To lock a hand-pushed carriage, an air cylinder presses a bonded rubber disc, 13 mm across and 4 mm thick, against a steel beam; this part carries the disc. Measured inward from the carriage's outer face, the retracted cylinder rod (10 mm, tapped M6 for 13 mm) ends at 6 mm, a bronze bush of 16 mm bore runs from 0 to 25 mm, and the beam lies at 33 mm, with 3 mm to stay free between it and the disc. The push is 270 N, and the beam drags the disc sideways with up to 160 N. It works wet, the part is screwed to the rod on the bench, and forty are made a year.

The side force decides the shape. Carried by an M6 stud alone, 160 N at 24 mm would bend a 4.4 mm thread relief to about 460 MPa. So the body fills the bush and passes the force to it: 15.96 mm in diameter, h8 and fine-turned, in stainless 304.

The body is 22 mm long. With the disc standing 2 mm proud, that leaves the 3 mm gap to the beam. Sixteen millimetres still run in the bush when the lock is on.

The disc sits in a recess 13.2 mm wide and 2 mm deep. Its rim takes the sideways drag, so the glue isn't sheared alone, and the 0.2 mm of play leaves room for the glue.

An M6 stud 10 mm long, with a relief at the shoulder, lets the body bear flat on the rod. A 4 mm cross hole takes a pin for tightening, since flats would take away more of the running surface.

The part in CadQuery (millimetres):

```python
"""Lock plunger. The cylinder's rod bears on z = 0; a pin through the cross hole tightens it."""

import cadquery as cq

PITCH = {4: 0.7, 5: 0.8, 6: 1, 8: 1.25, 10: 1.25, 14: 1.5, 16: 2, 22: 1.5}  # M10, M14 and M22 are fine threads
LOCK_CYL = dict(bore=25, width=40, length=49, holes=26, screw=4, rod=10, thread=6, reach=6, port=5, port_z=6)
SLIM = 40
RAIL_SEAT = 1
BLOCK_H = 24
BRAKE_GAP = 3
LOCK_PAD_D = 13
LINING_T = 4
LINING_SUNK = 2
CARRIAGE_T = 10
LOCK_BUSH = (16, 22, 25)
CARRIAGE_BACK = RAIL_SEAT - SLIM / 2 - BLOCK_H
CARRIAGE_FACE = CARRIAGE_BACK - CARRIAGE_T
PLUNGER_L = -SLIM / 2 - BRAKE_GAP - LINING_T + LINING_SUNK - CARRIAGE_FACE - LOCK_CYL["reach"]


def turned(outline):
    """A body of revolution about z from its half section (r, z)."""
    return cq.Workplane("XZ").polyline(outline).close().revolve(360, (0, 0, 0), (0, 1, 0))


def stud_end(d, shoulder, length):
    """Half section of a threaded end with its relief, from its tip to a shoulder of that diameter on z = 0."""
    root, relief = d / 2 - 0.8 * PITCH[d], 2 * PITCH[d]
    return [(0, -length), (root, -length), (d / 2, 0.8 * PITCH[d] - length), (d / 2, -relief), (root, -relief), (root, 0), (shoulder / 2 - 0.5, 0), (shoulder / 2, 0.5)]


LINING_PLAY = 0.2  # in its recess, for the glue
PLUNGER_D, PLUNGER_STUD, TOMMY_HOLE = LOCK_BUSH[0] - 0.04, 10, 4

r, recess, floor = PLUNGER_D / 2, (LOCK_PAD_D + LINING_PLAY) / 2, PLUNGER_L - LINING_SUNK
plunger = turned([*stud_end(LOCK_CYL["thread"], PLUNGER_D, PLUNGER_STUD), (r, PLUNGER_L - 0.5), (r - 0.5, PLUNGER_L), (recess, PLUNGER_L), (recess, floor), (0, floor)])
tommy_hole = cq.Workplane("XZ", origin=(0, 0, PLUNGER_L / 2)).circle(TOMMY_HOLE / 2).extrude(r, both=True)

result = plunger.cut(tommy_hole)
```
